Lying on the back of a finger in a hand orthosis, this lever turns from 0 to 90 degrees on an M4 screw, between lugs 17 mm apart or outside the last of them, and a ledge 11 mm wide must stop it at both ends: at 0 on a top face that slopes 18 degrees down, 4.3 to 6 mm behind the axis, under 0.5 N m, and at 90 on an underside 5 mm below the axis. Ahead of the axis, and 1.5 mm below it, a 1.5 mm wire or pin crosses at 20.5 mm, sometimes with a 6 x 3 mm collar 5.5 mm left or right of centre. At 32.5 mm a 1.2 mm spring leg turns, carrying a hub 14.8 mm long with a 7.8 mm flange, set by a screw from below, and a 7 mm coil whose 7 mm tail pushes upward. A line tube, 4 x 22.5 mm, lies on top from 9.5 mm on; neighbours follow every 22 mm, with 1.2 mm wires between. Forty a year.

Pockets, windows and a heel in a piece this small point to sintered PA12, with the cross holes drilled in a jig. Between the lugs it is 16.5 mm wide, 0.25 mm free on each side. Further out it widens to 18.5 mm, which leaves 3.5 mm between neighbours for the wires.

The heel reaches 6 mm behind the axis. At a mean 5.1 mm, 0.5 N m presses it down with 98 N, or 5 MPa over its 11 mm width. Under it a notch 11.6 mm wide swings over the ledge: its front wall meets the ledge's underside at 90 degrees. Its sides, 0.3 mm free, guide the plate only where no lug or washer stands closer.

At the tip a pocket 15.3 mm wide takes hub and coil between cheeks 1.6 mm thick. It is open to the front, for fitting, and below the flange, for the key. Two collar windows let one plate serve at either side of the hand. A shallow groove seats the tube.

The part in CadQuery (millimetres):

```python
"""Finger plate."""

import math
import cadquery as cq

PLATE_T = 11.5
BEAM_T = 9
COLLAR_D = 6
COLLAR_L = 3
COLLAR_PLAY = 0.4
PIVOT_Z = -4
PIVOT_BORE = 4.2
FINGER_PITCH = 22
LUG_W = 5
LUG_R = 4.75
LUG_PLAY = 0.25
LEDGE_W = 11
LEDGE_DROP = BEAM_T + PIVOT_Z
HEEL_R, HEEL_ANGLE, HEEL_LAND = 6, -18, 12  # heel and ledge meet on this radius of the pivot, outside the knuckle's round
SCOOP_R = HEEL_R + 0.6  # the notch is cut back to this radius, just past the heel
FINGER_L, FINGER_W, FINGER_TOP, FINGER_SKIRT = 35.5, 18.5, 4, 6.5
KNUCKLE_R, KNUCKLE_W = 4.25, FINGER_PITCH - LUG_W - 2 * LUG_PLAY
TAPER_XS, TAPER_R = (-15, -9), 12  # here the plate narrows to go between the lugs
NOTCH_W, NOTCH_R = LEDGE_W + 0.6, 3.2  # the notch's ends meet the ledge, and its sides guide the plate where no lug or washer stands closer
CHIN_X, CHIN_Z, SKIRT_X = -7, -4.5, -17  # the chin clears the part that bears the lugs and ledge when the finger is bent
FINGER_TIP_R, FINGER_EDGE_R, LEAD_IN = 3.5, 1.5, 0.3
LEG_Z = -1.5
CROSS_X, CROSS_HOLE_D = -20.5, 1.7  # takes a knuckle spring's front leg and the cross pin
CROSS_COLLAR_Y = 5.5  # that leg's collar lies in a window of the outer plate, open below
TIP_X, TIP_HOLE_D = -32.5, 1.4  # a finger spring's upper leg turns in it
TUBE_D = 4
TUBE_L = 22.5
TUBE_X = -9.5
TUBE_Z = 4.9
TUBE_PLAY = 0.1
POCKET_W, POCKET_PLAY, POCKET_BACK = 15.3, 0.25, 2  # below the hub's flange the pocket is open this far back, for the key
HUB_D = 7.8
HUB_T = 3
LIFT_WIRE = 0.9
LIFT_COIL_R = 3.05
LIFT_Y = -6.9
LIFT_TAIL = 7


def polar(radius, angle):
    return complex(radius * math.cos(math.radians(angle)), radius * math.sin(math.radians(angle)))


def xz(place):
    return place.real, place.imag


crest = (KNUCKLE_R - FINGER_TOP, FINGER_TOP)
knuckle = complex(crest[0], FINGER_TOP - KNUCKLE_R)
side = (
    cq.Workplane("XZ", origin=(0, FINGER_W, 0))
    .polyline([(CHIN_X, CHIN_Z), (SKIRT_X, -FINGER_SKIRT), (-FINGER_L, -FINGER_SKIRT),
               (-FINGER_L, FINGER_TOP), crest])
    .threePointArc(xz(knuckle + polar(KNUCKLE_R, 1)), xz(knuckle + polar(KNUCKLE_R, -88)))
    .close()
    .extrude(2 * FINGER_W)
    .edges("|Y").edges("<X").fillet(FINGER_TIP_R)
)
half = [(-FINGER_L - 1, FINGER_W / 2), (TAPER_XS[0], FINGER_W / 2), (TAPER_XS[1], KNUCKLE_W / 2), (LUG_R, KNUCKLE_W / 2)]
plan = (
    cq.Workplane("XY", origin=(0, 0, -FINGER_SKIRT - 1))
    .polyline([(x, -y) for x, y in half] + half[::-1])
    .close()
    .extrude(2 * (FINGER_SKIRT + 1))
    .edges("|Z").edges("not(<X or >X)").fillet(TAPER_R)
)
plate = side.intersect(plan).edges("not(|Y or |Z)").fillet(FINGER_EDGE_R)

# heel, and under it the notch that passes over the ledge
plate = plate.union(
    cq.Workplane("XZ", origin=(0, LEDGE_W / 2, 0))
    .moveTo(*xz(polar(HEEL_R, HEEL_ANGLE)))
    .threePointArc(xz(polar(HEEL_R, HEEL_ANGLE + HEEL_LAND / 2)), xz(polar(HEEL_R, HEEL_ANGLE + HEEL_LAND)))
    .lineTo(*xz(polar(FINGER_TOP, 45)))
    .lineTo(0, 0)
    .close()
    .extrude(LEDGE_W)
)
heel = polar(SCOOP_R, HEEL_ANGLE)
notch = (
    cq.Workplane("XZ", origin=(0, NOTCH_W / 2, 0))
    .polyline([(heel.real, -FINGER_SKIRT), xz(heel), (0, 0), (-LEDGE_DROP, heel.imag), (-LEDGE_DROP, -FINGER_SKIRT)])
    .close()
    .extrude(NOTCH_W)
    .cut(cq.Workplane("XZ", origin=(0, NOTCH_W / 2, 0)).circle(NOTCH_R).extrude(NOTCH_W))
)
plate = plate.cut(notch)

# groove for the guide tube
plate = plate.cut(
    cq.Workplane("YZ", origin=(TUBE_X + TUBE_PLAY, 0, TUBE_Z))
    .circle((TUBE_D + TUBE_PLAY) / 2)
    .extrude(-TUBE_L - 2 * TUBE_PLAY)
)
plate = (
    plate.copyWorkplane(cq.Workplane("XZ", origin=(0, -KNUCKLE_W / 2, 0)))
    .pushPoints([(0, 0)])
    .cskHole(PIVOT_BORE, PIVOT_BORE + 2 * LEAD_IN, 90)
)
for x, d in ((CROSS_X, CROSS_HOLE_D), (TIP_X, TIP_HOLE_D)):
    plate = (
        plate.copyWorkplane(cq.Workplane("XZ", origin=(0, -FINGER_W / 2, LEG_Z)))
        .pushPoints([(x, 0)])
        .cskHole(d, d + 2 * LEAD_IN, 90)
    )

# windows for a knuckle spring's collar
plate = plate.cut(
    cq.Workplane("XY", origin=(0, 0, LEG_Z + COLLAR_D / 2 + COLLAR_PLAY))
    .pushPoints([(CROSS_X, -CROSS_COLLAR_Y), (CROSS_X, CROSS_COLLAR_Y)])
    .rect(COLLAR_D + 2 * COLLAR_PLAY, COLLAR_L + 2 * COLLAR_PLAY)
    .extrude(-PLATE_T)
    .edges("|Z").fillet(COLLAR_PLAY)
)

# pocket for the lift spring, wider round the hub's flange, with a slot for the spring's tail
far_cheek, roof = (0, POCKET_W / 2, LEG_Z), LIFT_COIL_R + LIFT_WIRE / 2
for radius, width in ((roof + POCKET_PLAY, POCKET_W), (HUB_D / 2 + POCKET_PLAY, HUB_T + 2 * POCKET_PLAY)):
    plate = plate.cut(
        cq.Workplane("XZ", origin=far_cheek)
        .moveTo(TIP_X - radius, 0)
        .slot2D(4 * radius, 2 * radius)
        .extrude(width)
    )
plate = plate.cut(
    cq.Workplane("XZ", origin=far_cheek)
    .moveTo(TIP_X + POCKET_BACK - HUB_D / 2, -HUB_D / 2)
    .rect(HUB_D, HUB_D)
    .extrude(HUB_T + 2 * POCKET_PLAY)
)
plate = plate.cut(
    cq.Workplane("XZ", origin=(TIP_X, -POCKET_W / 2, LEG_Z))
    .rect(LIFT_TAIL + 2 * POCKET_PLAY, 2 * roof, centered=(False, True))
    .extrude(-2 * (LIFT_Y + POCKET_W / 2))
)

result = plate
```
